Service staff reach a robot's circuit board through a hexagonal opening, 330 mm across flats, in the flat top of a sheet-metal hood that is 400 across flats. This part closes it. Six M4 nuts sit in the hood, on a 400 mm circle in line with the opening's corners, and 2 mm spacers keep room for a foam gasket that needs an even squeeze all round. An earth wire must be attached to the inside, 40 and 60 mm from the middle, by a pressed-in M4 stud. Hands lift the part off and wipe it. The yearly need is 40.

An even squeeze between screws that stand 200 mm apart calls for stiffness, so the lid is flat 5052 sheet, 3 mm thick: eight times as stiff as 1.5 mm sheet, and simpler than folded edges.

At 366 mm across flats it laps the opening by 18 mm on every side, enough for the gasket, and stays inside the hood's edge. The corners are rounded to 10 mm. Six 5 mm holes give the M4 screws half a millimetre more than usual clearance, since the nuts' places add up their own errors.

Laser cutting gives outline and screw holes. The 4 mm hole for the earth stud is drilled, and its seat is masked before powder coating, so the lug touches bare metal. All edges are broken for the hands that lift it.

CAD program (FreeCAD, mm):

```python
"""Hood lid."""

import math

import FreeCAD as App
import Part
from FreeCAD import Vector

CLEAR = {3: 3.4, 4: 4.5, 5: 5.5, 6: 6.6, 8: 9, 10: 11, 12: 13.5, 24: 26}
HOOD_WALLS = [30 + 60 * k for k in range(6)]
LID = 366
LID_T = 3
LID_CIRCLE = 400
LID_EARTH = (-40, -60)
EARTH_STUD = (4, 12)


def polar(r, angle):
    return r * math.cos(math.radians(angle)), r * math.sin(math.radians(angle))


def drill(d, depth, x, y):
    return Part.makeCylinder(d / 2, depth, Vector(x, y, 0))


LID_SCREWS = [polar(LID_CIRCLE / 2, a + 30) for a in HOOD_WALLS]


def lid_plate(flats, thickness):
    corner_radius = flats / 2 / math.cos(math.radians(30))
    points = [Vector(*polar(corner_radius, 60 * k), 0) for k in range(6)]
    outline = Part.Face(Part.makePolygon(points + points[:1]))
    plate = outline.extrude(Vector(0, 0, thickness))
    corners = [e for e in plate.Edges if e.BoundBox.ZLength > thickness / 2]
    return plate.makeFillet(10, corners)


holes = [drill(CLEAR[4] + 0.5, LID_T, x, y) for x, y in LID_SCREWS]
holes.append(drill(EARTH_STUD[0], LID_T, *LID_EARTH))

result = lid_plate(LID, LID_T).cut(holes)
Part.show(result)
```
